- Links a small servo's arm to a control surface's horn. Three per aircraft, 900 a year.
- Datum: the hole in the servo's arm.
- Arm: 1.5 mm thick, hole 1.65 mm. The joint must turn freely and not come off in flight.
- Horn pin: 50 mm away, its plane 3.4 mm to one side of the arm's.
- At the horn sits a bought nylon clevis with an M1.6 thread. It is 18 mm long from its pin, and its threaded bore starts 7 mm from the pin.
- Length must adjust by about 3 mm each way to set the neutral.
- Peak load: 15 N, push or pull, with the servo stalled.
- Outdoors, dry, some dew.

A Z bend holds in the arm without any fastener, so the rod is one piece of 1.6 mm wire. Its cross leg turns in the 1.65 mm hole, and a short tail beyond stops it slipping out. Both bends have a 2.4 mm centreline radius with 2 mm straight between them for the arm. The second one sets the rod 3.4 mm to the side of the arm's middle, as the horn needs.

The other end has 12 mm of M1.6 thread. With 8 mm screwed into the clevis at neutral, it can go about 3 mm either way and keep 5 mm of grip.

The sideways step bends the rod: 15 x 3.4 = 51 N mm at the arm, or 127 MPa. The moment fades toward the horn, but the thread's root is only 1.17 mm across, so its start is the weakest place at about 157 MPa with the direct load. Buckling needs about 245 N.

Stainless 304 wire carries this and does not rust.

The part in CadQuery (millimetres):

```python
"""Pushrod. A Z bend whose cross leg lies along x at y = 0, and a thread for the clevis"""

import cadquery as cq

ROD_D = 1.6
ROD_L = 50
ROD_BEND = 2.4
ROD_CROSS = 2
ROD_TAIL = 3
ROD_JOG = ROD_BEND + ROD_CROSS / 2  # from the servo's arm to the rod and the horn
CLEVIS_L = 18
CLEVIS_GRIP = 8
ROD_END = ROD_L - CLEVIS_L + CLEVIS_GRIP

tail = ROD_BEND + ROD_TAIL
path = (
    cq.Workplane("XY")
    .moveTo(-ROD_JOG, -tail)
    .lineTo(-ROD_JOG, -ROD_BEND)
    .tangentArcPoint((-ROD_CROSS / 2, 0), relative=False)
    .lineTo(ROD_CROSS / 2, 0)
    .tangentArcPoint((ROD_JOG, ROD_BEND), relative=False)
    .lineTo(ROD_JOG, ROD_END)
)
pushrod = cq.Workplane("XZ", origin=(-ROD_JOG, -tail, 0)).circle(ROD_D / 2).sweep(path)

result = pushrod
```
